First segment of a robot index finger that carries a glove puppet's head. It links the base joint to the middle joint.

All sizes in mm from the base joint's axis, which lies along x; z runs along the finger, y toward the palm.
- Base servo: case 8 (y) x 12 (x) with the finger straight, reaching up to z 4 inside this part's root; output toward +x, boss 7.6 across ending at x 7.5, spline 3 across ending at x 11; horn's outer face at x 12.5, hub 5 across, arm 7.5 x 3 x 1.2. The block that holds it is 15 wide and reaches y 6.2.
- Middle joint: parallel axis at z 39. Its servo sits in this part: case 8 (y) x 12 (x) x 20, from z 23 to 43, output toward +x, with a 3.6 ear at the lower end. The next segment reaches back to z 35.4.
- Both joints fold 90° toward the palm.
- The fingertip's lead and its 5.5 x 3.2 plug pass through, beside the middle servo's own lead.
- Load: 0.059 N m held in bending and 0.052 sideways; the base and spread servos stall at 0.27.
- Two a year; the servo must be replaceable.

The segment has a horn on one side at the root, a servo in the far end and wires between, so a hollow PLA print suits it. It prints root down, on the end of its side plate; the shell's rim begins 5.4 mm above the bed, 10.7 on the palm side, and needs support there. Screw pilots are drilled after.

The shell tapers from 20 to 18.2 mm across, with a 1.6 mm wall round the hollow root. It ends at z 34.9, 0.5 mm short of the next segment, and its palm side is slanted 30° there for the fold. At the root the palm side is cut back to z 6.7, which clears the block by 0.5 mm in a full bend.

The servo's pocket grips the case with ribs, and an ear screw keeps it in. A 1.5 x 4.6 mm way beside it takes two flat leads; a wider opening in the pocket's floor passes the plug.

One side plate carries everything. It is 4.5 mm thick, and beside the hub's bore its section modulus is 13 mm³: 4 MPa when holding, 21 at a sideways stall. The layers lie across it, so that needs a test.

CAD program (CadQuery, mm):

```python
"""Index finger base."""

import math
import cadquery as cq

FIT = 0.2  # play a side in printed pockets
RUN = 0.5  # gap between two printed pieces that pass each other
LEAD_IN = 0.4  # chamfer at the mouths of pockets and seats
RIB_FOOT, RIB_LAND, RIB_BITE = 1.2, 0.4, 0.04  # ribs round each small servo's pocket, which take up its play
MINI_W = 8
MINI_H = 12
MINI_AXIS = 4
MINI_EDGE = 1
MINI_EAR, MINI_EAR_T, MINI_EAR_SEAT, MINI_EAR_PITCH = 3.6, 1, 2.5, 2  # one ear; that at the output end is clipped off
MINI_BOSS_D, MINI_BOSS_TOP = 7.6, 7.5
MINI_SPLINE_D = 3
MINI_SPLINE_TOP = 11
MINI_HEAD_CLEAR = 3.6
EAR_PILOT = 1.2
HORN_FACE = 12.5
HORN_REACH, HORN_W, HORN_T, HUB_BORE = 7.5, 3, 1.2, 5.1
HORN_RAMP = 0.3  # lead-in of the two ribs that grip a horn's arm
ARM_SCREW_AT = 6
ARM_PILOT = 0.9
ARM_PILOT_L = 3.4
BLOCK_SIDE = 7.5
CHEEK_IN, CHEEK_HALF, CHEEK_TAIL, CHEEK_TOP = 9.8, 4.5, 4, 10  # the side plates that take the horns
CHEEK_BOSS = 8  # a side plate that alone carries its link is thickened inward to here
ROOT, ROOT_ROOM = 1.4, 6.7  # a base segment begins this far above its axis; on the palm side, this far
SLEEVE_LAP = 3.6  # a sleeve reaches past each axis
RELIEF = 30  # slant of the cuts on the palm side that let a joint fold
POCKET_LIP = 7.8  # from a joint to the blunt lip of its servo's pocket on the palm side
BASE_WALL = 1.6
FULL = 2.4
WIRE_WAY = (1.5, 4.6)  # for two flat leads side by side under the servo's bottom
PLUG_WAY = (4.5, 6.5, 5)  # lets a plug through the pocket's floor beside a lead, and begins this far above it
BASE_PILOT_L = 7  # in a base segment the ear screw's pilot runs through into that way; the screw ends 0.7 short of it

MEDIUM = 20  # length of the knuckle servo
servo_end = MINI_AXIS - MEDIUM
ear_hole = servo_end - MINI_EAR_PITCH


def block(xs, ys, zs):
    """A box between two values on each axis."""
    centre = tuple(sum(pair) / 2 for pair in (xs, ys, zs))
    return cq.Workplane(origin=centre).box(*(abs(pair[1] - pair[0]) for pair in (xs, ys, zs)))


def both(half):
    return -half, half


def skin(rows):
    """A smooth finger-shaped solid along z through rows of (z, half width)."""
    sections = []
    for z, half in rows:
        points = []
        for k in range(16):
            c, s = math.cos(k * math.pi / 8), math.sin(k * math.pi / 8)
            r = half * (abs(c) ** FULL + abs(s) ** FULL) ** (-1 / FULL)
            points.append(cq.Vector(r * c, r * s, z))
        edge = cq.Edge.makeSpline(points, periodic=True, parameters=list(range(17)))
        sections.append(cq.Wire.assembleEdges([edge]))
    return cq.Workplane(obj=cq.Solid.makeLoft(sections))


def on_shaft(tool, z=0):
    """Lays a tool across the link, as a servo lies: its shaft toward +x at height z, its output end up."""
    return tool.val().moved(cq.Location(cq.Plane((0, 0, z), (0, 0, 1), (1, 0, 0))))


def horn_seat():
    """Keyhole pocket for a small horn, with a pilot for the arm's screw and a groove for the spline to slide in by."""
    hub, span, width = HUB_BORE / 2, HORN_REACH - HORN_W / 2, HORN_W + 2 * FIT
    seat = cq.Workplane(origin=(span / 2, 0, HORN_FACE)).slot2D(span + width, width).extrude(-HORN_T)

    # a rib along each flank takes the arm's torque, so that the screw only holds it down
    ribs = cq.Workplane("YZ")
    profile = [(FIT, 0), (-RIB_BITE, -HORN_RAMP), (-RIB_BITE, -HORN_T), (FIT, -HORN_T)]
    for side in (1, -1):
        ribs = ribs.polyline([(side * (HORN_W / 2 + u), HORN_FACE + v) for u, v in profile]).close()
    seat = seat.cut(ribs.extrude(ARM_SCREW_AT))

    bore = (
        cq.Workplane("XZ")
        .polyline([
            (0, MINI_BOSS_TOP),
            (hub, MINI_BOSS_TOP),
            (hub, HORN_FACE - LEAD_IN),
            (hub + LEAD_IN, HORN_FACE),
            (0, HORN_FACE),
        ])
        .close()
        .revolve(360, (0, 0), (0, 1))
    )
    arm_pilot = (
        cq.Workplane(origin=(ARM_SCREW_AT, 0, HORN_FACE - HORN_T)).circle(ARM_PILOT / 2).extrude(-ARM_PILOT_L)
    )
    groove = block((-CHEEK_TAIL - 1, 0), both(MINI_SPLINE_D / 2 + FIT), (MINI_BOSS_TOP, MINI_SPLINE_TOP + FIT))
    return seat.union(bore).union(arm_pilot).union(groove)


def case_outline(play):
    """Section of a small servo's case with play all round."""
    return (
        cq.Sketch()
        .rect(MINI_W + 2 * play, MINI_H + 2 * play)
        .vertices()
        .fillet(MINI_EDGE + play - FIT)
    )


def ribbed_pocket(mouth, lip):
    """Room for a small servo's case. Low ribs grip it all round behind the mouth and the lip, and by its flanks at the floor."""
    floor, rings, ramp = servo_end - FIT, [mouth - LEAD_IN, lip], (RIB_FOOT - RIB_LAND) / 2
    flare = (
        cq.Workplane("YZ", origin=(mouth - LEAD_IN, 0, 0))
        .placeSketch(case_outline(FIT), case_outline(FIT + LEAD_IN).moved(cq.Location(cq.Vector(0, 0, LEAD_IN))))
        .loft(ruled=True)
    )
    room = (
        cq.Workplane("YZ", origin=(floor, 0, 0))
        .placeSketch(case_outline(FIT))
        .extrude(mouth - LEAD_IN - floor)
        .union(flare)
    )
    profile = [(0, FIT), (-RIB_FOOT, FIT), (ramp - RIB_FOOT, -RIB_BITE), (-ramp, -RIB_BITE)]
    for across, half, starts in (("XY", MINI_W / 2, [*rings, floor + RIB_FOOT]), ("XZ", MINI_H / 2, rings)):
        for x in starts:
            ribs = cq.Workplane(across)
            for side in (1, -1):
                ribs = ribs.polyline([(x + u, side * (half + v)) for u, v in profile]).close()
            room = room.cut(ribs.extrude(MINI_H, both=True))
    return room


def ear_room():
    """Room for a small servo's ear, with the way for its screw."""
    head = MINI_HEAD_CLEAR / 2 + FIT / 2
    way = block((ear_hole, servo_end), both(head), (MINI_EAR_SEAT, MINI_H / 2 + FIT))
    ear = block(
        (servo_end - MINI_EAR - FIT, servo_end - FIT),
        both(MINI_W / 2 + FIT),
        (MINI_EAR_SEAT, MINI_EAR_SEAT + MINI_EAR_T + 2 * FIT),
    )
    screw = cq.Workplane(origin=(ear_hole, 0, MINI_EAR_SEAT)).circle(head).extrude(CHEEK_IN)
    return way.union(ear).union(screw)


def pilot(depth):
    """Pilot hole for the ear screw of a small servo."""
    return cq.Workplane(origin=(ear_hole, 0, MINI_EAR_SEAT)).circle(EAR_PILOT / 2).extrude(-depth)


def palm_relief(z):
    """Slants the palm side of a segment's upper end, whose joint is at z."""
    start, slope, far = (SLEEVE_LAP + RUN) / math.cos(math.radians(RELIEF)), math.tan(math.radians(RELIEF)), 15
    return (
        cq.Workplane("YZ")
        .polyline([(-start / slope, z), (far, z), (far, z - (start + far * slope))])
        .close()
        .extrude(far, both=True)
        .union(block(both(MINI_H / 2 + FIT), (0, far), (z - POCKET_LIP, z)))
    )


length, root, neck = 39, 10, 9.1  # half widths at the root and at the middle joint
end, hollow, lane = length - SLEEVE_LAP - RUN, length + ear_hole - 4, -MINI_H / 2 - FIT - WIRE_WAY[0]
waist = root - (root - neck) / 4
inner = root - BASE_WALL

segment = (
    skin([(ROOT, root), ((ROOT + end) / 2, waist), (end, neck)])
    .union(block((CHEEK_IN, HORN_FACE), both(CHEEK_HALF), (-CHEEK_TAIL, CHEEK_TOP)))
    .union(block((root - BASE_WALL, CHEEK_IN), both(CHEEK_HALF), (ROOT, CHEEK_TOP)))
    .cut(skin([(ROOT - 1, inner), (hollow - inner / 2, waist - BASE_WALL)]))
    .cut(skin([(hollow - inner / 2, waist - BASE_WALL), (hollow, inner / 2)]))
    .union(block((CHEEK_BOSS, CHEEK_IN), both(CHEEK_HALF), (-CHEEK_TAIL, CHEEK_TOP)))
    .cut(block((0, CHEEK_BOSS), both(MINI_BOSS_D / 2 + RUN), (ROOT, MINI_BOSS_D / 2 + RUN)))
)
for half, start in ((BLOCK_SIDE + RUN, 0), (root, CHEEK_HALF)):  # room for the knuckle block in a full bend
    segment = segment.cut(block(both(half), (start, root + 1), (0, ROOT_ROOM)))

segment = (
    segment.cut(palm_relief(length))
    .cut(on_shaft(ribbed_pocket(-SLEEVE_LAP - RUN, -POCKET_LIP), length))
    .cut(on_shaft(ear_room(), length))
    .cut(on_shaft(pilot(BASE_PILOT_L), length))
    .cut(block((lane, RUN - MINI_H / 2), both(WIRE_WAY[1] / 2), (ROOT, length)))
    .cut(block((lane, lane + PLUG_WAY[0]), both(PLUG_WAY[1] / 2), (ROOT, length + servo_end + PLUG_WAY[2])))
    .cut(on_shaft(horn_seat()))
)

result = segment
```
